Background: a belt-driven slide has a free-running pulley at one end, and moving that pulley's axle tensions the belt. Design the axle.

- The pulley has its own bearings. Its hub has a 10 mm bore, is 23.8 long and sits in the middle.
- The housing is 48 wide. In each side wall the axle lies in a slot 10.2 high and 16.2 long, and slides along it.
- Flat covers lie on both sides of the housing. Each has a 17 mm hole in line with the axle, so they don't keep it in. The axle may not stand out of the housing.
- Two M4 screws come through the housing's end, 18 to each side of the middle. They run along the slots, square to the axle, and must pull it.
- The belt pulls with 240 N at rest and up to 350 N in use.
- The axle doesn't turn.
- 240 a year.

Since the axle stands still and the hub brings its own bearings, it needs no hardened or ground seats. Bright C45 bar of 10 mm fits the hub as delivered. It is sawn to 47 mm, so each end stays 0.5 mm inside the housing when centred. The covers' holes would let it pass, so the two screws through it also hold it endwise.

Two M4 threads go right through it, 18 mm from the middle. They lie outside the hub, and each screw finds up to 10 mm of thread. Turning them one at a time also sets the pulley square to the belt.

With 350 N spread over the hub and carried by the screws, the middle sees about 175 x (18 - 6) = 2,100 N mm. On 98 mm³ that is 21 MPa, so 10 mm is ample.

The model, in build123d:

```python
"""Idler shaft."""

from build123d import *

BEAM_W = 48
AXLE_D = 10
TENSION_SCREWS = [(-18, 0), (18, 0)]
CUT = Mode.SUBTRACT


def plane(axis, level):
    """The sketch plane square to an axis. Its points are (y, z) on x, (x, z) on y and (x, y) on z."""
    return {"x": Plane.YZ.offset(level), "y": Plane.XZ.offset(-level), "z": Plane.XY.offset(level)}[axis]


def pad(sketch, axis, a, b, at=((0, 0),), mode=Mode.ADD):
    """Extrudes a sketch from a to b along an axis, once at each point."""
    way = {"x": (1, 0, 0), "y": (0, 1, 0), "z": (0, 0, 1)}[axis]
    faces = [plane(axis, min(a, b)) * Pos(*p) * face for p in at for face in sketch.faces()]
    extrude(faces, abs(b - a), dir=way, mode=mode)


def boss(d, axis, a, b, at=((0, 0),), mode=Mode.ADD):
    pad(Face(Wire.make_circle(d / 2)), axis, a, b, at, mode)


def holes(d, axis, a, b, at=((0, 0),)):
    boss(d, axis, a, b, at, CUT)


PIECES = {}
C45 = "steel C45"


def listed(name, **entry):
    PIECES[name] = entry
    return lambda function: function


def made(name, material, finish, **more):
    return listed(name, folder=name.lower().replace(" ", "_"), material=material, finish=finish, **more)


@made("Idler shaft", C45, "steel")
def make_idler_shaft():
    with BuildPart() as p:
        boss(AXLE_D, "y", 0.5 - BEAM_W / 2, BEAM_W / 2 - 0.5)
        holes(4, "x", -AXLE_D, AXLE_D, TENSION_SCREWS)
    return p.part


result = make_idler_shaft()
```
